You are designing the spine of a human-shaped serving robot. It stands on a steel foot plate and carries arms, torso and head. We need 100 a year.

Heights are from the top of the foot plate. A steel cross bar for the arms joins the front face, centred at 1,036 mm, and a small steel wiring plate joins it at 941 mm. Both stay on for good. Two posts with M6 threads, which steady the torso, meet the rear face at 853 and 909 mm. Their bolts can be reached only from the front. The neck slips over the top with a square socket of 40.6 mm that runs from 1,124 to 1,155 mm.

Worst case: a guest pushes forward with 100 N at the cross bar while the arms and the loaded tray add 48 N m. The top should move by a few millimetres at most. Cables are tied along it.

The neck's socket sets the outside at 40 mm square, and steel neighbours that stay on for good ask for welding. So I take 40 x 40 x 2 mm mild steel tube, sawn to 1,151 mm, drilled, and powder coated after welding. Flat faces also suit the cross bar and the posts.

At the foot, 100 N x 1,036 mm plus 48 N m makes 152 N m. Over 3,470 mm³, with the tube's rounded corners, that is 44 MPa, well under the yield of 235 MPa. Stiffness matters more: the push moves the arm bar by 2.5 mm and the moment of arms and tray adds about 1.8 mm. The tube leans by 0.0071 there, so the top, 115 mm higher, moves by about 5.1 mm in all, which is still a few millimetres.

The torso's bolts go in from the front. The rear wall has 6.6 mm holes at 853 and 909 mm, and the front wall has 12 mm holes opposite, wide enough for a 10 mm bolt head to pass through and clamp on the rear wall only.

The top stands 27 mm inside the neck's socket.

The model, in build123d:

```python
"""Column, drawn where it stands in the robot: z = 0 is the floor, the top of the foot plate is at z = 179, and the front faces -y."""

from build123d import *

STAY_ZS = (1032, 1088)
STAY_WAY = 12
HEAVY_T = 5
DECK_Z = 168
DECK_TOP = DECK_Z + HEAVY_T
COLUMN, COLUMN_WALL, COLUMN_Y, COLUMN_TOP = 40, 2, 10, 1330
FOOT_T = 6
CLEAR = {3: 3.4, 3.5: 4, 4: 4.5, 5: 5.5, 6: 6.6}  # clearance holes
BACK = (0, 1, 0)


def facing(point, way, across=None):
    """The place at point whose z runs along way."""
    return Plane(origin=point, z_dir=way, x_dir=across).location


def bore(places, d, depth=24):
    """Holes square through a shell, at places on its face."""
    with Locations(*places):
        Cylinder(d / 2, depth, mode=Mode.SUBTRACT)


def square_tube(plane, size, length):
    with BuildPart() as tube:
        with BuildSketch(plane):
            RectangleRounded(size, size, 2 * COLUMN_WALL)
            RectangleRounded(size - 2 * COLUMN_WALL, size - 2 * COLUMN_WALL, COLUMN_WALL, mode=Mode.SUBTRACT)
        extrude(amount=length)
    return tube.part


with BuildPart() as column:
    add(square_tube(Plane((0, COLUMN_Y, DECK_TOP + FOOT_T)), COLUMN, COLUMN_TOP - DECK_TOP - FOOT_T))
    bore([facing((0, COLUMN_Y + COLUMN / 2, z), BACK) for z in STAY_ZS], CLEAR[6])
    bore([facing((0, COLUMN_Y - COLUMN / 2, z), BACK) for z in STAY_ZS], STAY_WAY)

result = column.part
```
